At the front of a delivery robot a narrow column carries the screen. Its back plate takes the loads. This part closes the column's front and sides.

- Datum: the back plate's rear face, its middle, and height above the floor.
- The back plate has side flanges, 147 across outside, with M3 threads 13 in front of the datum at heights of 545 and 740, on both sides.
- The robot's shoulder is at 500 and the screen housing begins at 835.5.
- Light boards stand inside, their faces 11.6 in front of the datum. An opal lens, 21.4 x 119.4 with a flange of 30 x 128, 2 thick, must show at the front, centred at 600.
- A push button with an 8 mm barrel goes in the right side, 10 in front of the datum, at 782.
- Warm air must be able to get out.
- Stay within 40 in front of the datum.
- 200 a year.

It carries no load, so 1.5 mm sheet is enough. At 200 a year a laser-cut, bent U in 5052 needs no tool, and a powder coat gives it its colour. A moulded cover would need a tool over 330 mm long.

The U goes over the 147 mm flanges and is held by two M3 screws on each side. At 150 wide outside it would be 147 inside, which leaves no play, and a powder coat of some 0.07 on each inner face would make it 0.14 too narrow to slip on. So it is 151 outside and 148 inside, which leaves 0.86 of play under the coat; the screws draw its sides in. It stands 31 in front of the datum. With the lens bonded behind the front sheet, 16 mm remain between lens and light boards for the light to spread. The two upright corners have an inside radius of 12.

It runs from 501 to 835, 1 mm above the shoulder and just under the screen housing, so it touches neither. The lens shows through a 22 x 120 window with 0.3 mm of play all round. Above it a 36 x 5 slot at 700 lets air out, and an 8.2 mm hole takes the button.

The part in build123d (millimetres):

```python
"""Column cover. The back plate's rear face lies at x = -237, and the front looks to -x; y points to the robot's right, and z is the height above the floor."""

from build123d import *

WIDTH = 500
TOP = 500
WINDOW_R = 7
BIN_X = 25
BIN_LENGTH = 460
SPACER_LENGTH = 32
COLUMN_FRONT, COLUMN_WIDTH, COLUMN_TOP, COLUMN_T, COLUMN_R = -268, 151, 835, 1.5, 12  # wide enough to slip over the 147 flanges with its powder coat on
COLUMN_BACK = BIN_X - BIN_LENGTH / 2 - SPACER_LENGTH
COLUMN_SCREW_X, COLUMN_SCREW_Z = -250, (545, 740)
BAR_LIGHT_Z = 600
BAR_LIGHT_SIZE = (22, 120)
COLUMN_VENT, WAKE_X, WAKE_Z = (0, 700, 36, 5), -247, 782
CLEAR = {3: 3.4, 4: 4.5, 5: 5.5, 6: 6.6, 8: 9}
UP = (0, 0, 1)
RIGHT = (0, 1, 0)


def strip(points, t, r):
    """Section of bent sheet, t thick, along a middle line, with inside radius r."""
    with BuildSketch() as section:
        with BuildLine():
            FilletPolyline(*points, radius=r + t / 2)
        trace(line_width=t)
    return section.sketch


def window(u, v, width, height, r=WINDOW_R):
    with BuildSketch() as outline:
        with Locations((u, v)):
            RectangleRounded(width, height, r)
    return outline.sketch


def holes(d, points, way=UP, length=12):
    """Cuts round holes, centred on the points, in the piece being built."""
    with Locations(*[Plane(p, z_dir=way).location for p in points]):
        Cylinder(d / 2, length, mode=Mode.SUBTRACT)


x, y, foot = COLUMN_FRONT + COLUMN_T / 2, (COLUMN_WIDTH - COLUMN_T) / 2, TOP + 1
with BuildPart() as cover:
    extrude(Plane.XY.offset(foot) * strip([(COLUMN_BACK, -y), (x, -y), (x, y), (COLUMN_BACK, y)], COLUMN_T, COLUMN_R), amount=COLUMN_TOP - foot, dir=UP)
    for cut in (window(0, BAR_LIGHT_Z, *BAR_LIGHT_SIZE), window(*COLUMN_VENT, 2)):
        extrude(Plane.YZ.offset(x) * cut, amount=5, both=True, mode=Mode.SUBTRACT)
    holes(CLEAR[3], [(COLUMN_SCREW_X, 0, z) for z in COLUMN_SCREW_Z], RIGHT, WIDTH)
    holes(8.2, [(WAKE_X, y, WAKE_Z)], RIGHT)

result = cover.part
```
